We need a ring that keeps the plastic ball cage inside a linear bearing's steel sleeve. One goes in at each end, so 200,000 a year.

Measure from the groove's inner shoulder, outward. The groove is 37 mm in diameter and 0.9 mm wide. The bore is 35.6 mm on its inner side and 36.2 mm on its outer side. To get there the ring must pass a 35.6 mm mouth, pushed through a cone.

The acetal cage ends 0.1 mm inside the shoulder. Its end face has six lobes whose flats reach 32.4 mm diameter; between them the flat reaches only 30.9 mm. The cage can push outward with 150 N while a rod is being fitted. A seal with a flat steel back, 28 to 34.4 mm across, rests on the ring's outer face. The 25 mm rod passes through the middle. Expect grease, and -20 to +80 °C.

The ring must close by 1.4 mm from its groove's diameter, spring back and then resist 150 N. I blank it from hardened spring steel strip, 0.76 mm thick, which leaves 0.14 mm of play in the groove. Tumbling takes off the burrs, and phosphate holds oil against rust.

Its free diameter is 37.1 mm, so it presses lightly into the 37 mm groove. The bore is 31 mm. That overlaps each cage lobe by 0.7 mm, about 30 mm² in all, or 26 mm² if the gap lies over a lobe, so 150 N presses the acetal at no more than about 6 MPa.

Closing to 35.6 mm bends the 3.05 mm wide section by 0.41%, or about 850 MPa, within reach of hardened strip. It also takes π x 1.5 = 4.7 mm out of the gap, so the gap is 6 mm. The tips are rounded to 0.6 mm.

CAD program (CadQuery, mm):

```python
"""Snap ring."""

import cadquery as cq

SNAP_D, SNAP_BORE, SNAP_THICKNESS = 37.1, 31, 0.76  # as free: it presses into its groove
SNAP_GAP, SNAP_TIP_R = 6, 0.6  # lets it close to pass the mouth

gap = cq.Workplane("XY").box(SNAP_D, SNAP_GAP, SNAP_THICKNESS, centered=(False, True, False))

result = (
    cq.Workplane("XY")
    .circle(SNAP_D / 2)
    .circle(SNAP_BORE / 2)
    .extrude(SNAP_THICKNESS)
    .cut(gap)
    .edges("|Z")
    .fillet(SNAP_TIP_R)
)
```
